Design the sliding latch that holds a mixer drum at its chosen tilt. Heights are from the ground, latch engaged.

Above it turns a 6 mm steel disc whose lowest edge is at 929 mm. Its notches are 10.5 mm wide and 12 mm deep. Two fixed 3 mm plates guide the latch: a 16.5 mm hole at 909 to 912, and a 12.5 mm hole at 845 to 848. A spring, 13 mm inside and 17 mm outside, stands on the lower plate and must push the latch up from 905. An M8 rod screws into the latch's lower end at 830 and draws it down 14.6 mm.

It needs at least 8 mm of engagement, and at least 3 mm of clearance when drawn. The disc pushes sideways with 1,550 N, and notches snap past it thousands of times. One per machine, 3,000 a year, outdoors.

The latch is a stepped pin, 109 mm long, turned from C45 so that its working end can be hardened.

The nose is 10 mm across, with 0.25 mm of play on each side in the notch. It reaches 10 mm in and stands 4.6 mm clear when drawn. Only the nose end is induction hardened, to 50 HRC, against wear from the disc.

Below the nose the body is 16 mm thick, to fit the upper hole. It is long enough to stay in that hole over the whole stroke. At 75 mm from the lower end it steps down to 12 mm, which passes through the spring and the lower hole, and the step is the spring's seat. Just below it the side load bends the latch most: 1,550 × 23.5/64 × 58/170 mm³ = 194 MPa. The M8 thread is 16 mm deep. Zinc plating keeps off rust. At 50 HRC the nose could crack from the hydrogen that plating leaves in it, and so let the drum go; the latch is therefore baked at about 200 °C for at least eight hours, begun within four hours of plating.

The part in CadQuery (millimetres):

```python
"""Latch. z runs up from its lower end, which is 830 mm above the ground when engaged."""

import cadquery as cq

axis_z = 1005
disc_d = 152
latch_z = 830
latch_engage = 10
latch_l = axis_z - disc_d / 2 + latch_engage - latch_z
latch_d, nose_d, nose_l, tail_d, tail_l, latch_tap = 16, 10, 12, 12, 75, 16
rod_d = 8


def tapped_hole(d, pitch, thread, drilled):
    """A blind tapped hole up from z = 0, with the drill's point."""
    core = round(d - pitch + 0.01, 1) / 2
    return (
        cq.Workplane("XZ")
        .polyline([(0, 0), (0, drilled + 0.6 * core), (core, drilled), (core, thread), (d / 2, thread), (d / 2, 0)])
        .close()
        .revolve(360, (0, 0, 0), (0, 1, 0))
    )


neck = latch_l - nose_l
corner_r = 0.5
latch = (
    cq.Workplane("XZ")
    .moveTo(0, 0)
    .lineTo(tail_d / 2 - 0.5, 0)
    .lineTo(tail_d / 2, 0.5)
    .lineTo(tail_d / 2, tail_l - corner_r)
    .tangentArcPoint((corner_r, corner_r), relative=True)
    .lineTo(latch_d / 2, tail_l)
    .lineTo(latch_d / 2, neck - 0.5)
    .lineTo(latch_d / 2 - 0.5, neck)
    .lineTo(nose_d / 2 + corner_r, neck)
    .tangentArcPoint((-corner_r, corner_r), relative=True)
    .lineTo(nose_d / 2, latch_l - 1)
    .lineTo(nose_d / 2 - 1, latch_l)
    .lineTo(0, latch_l)
    .close()
    .revolve(360, (0, 0, 0), (0, 1, 0))
    .cut(tapped_hole(rod_d, 1.25, latch_tap, latch_tap + 4))
)

result = latch
```
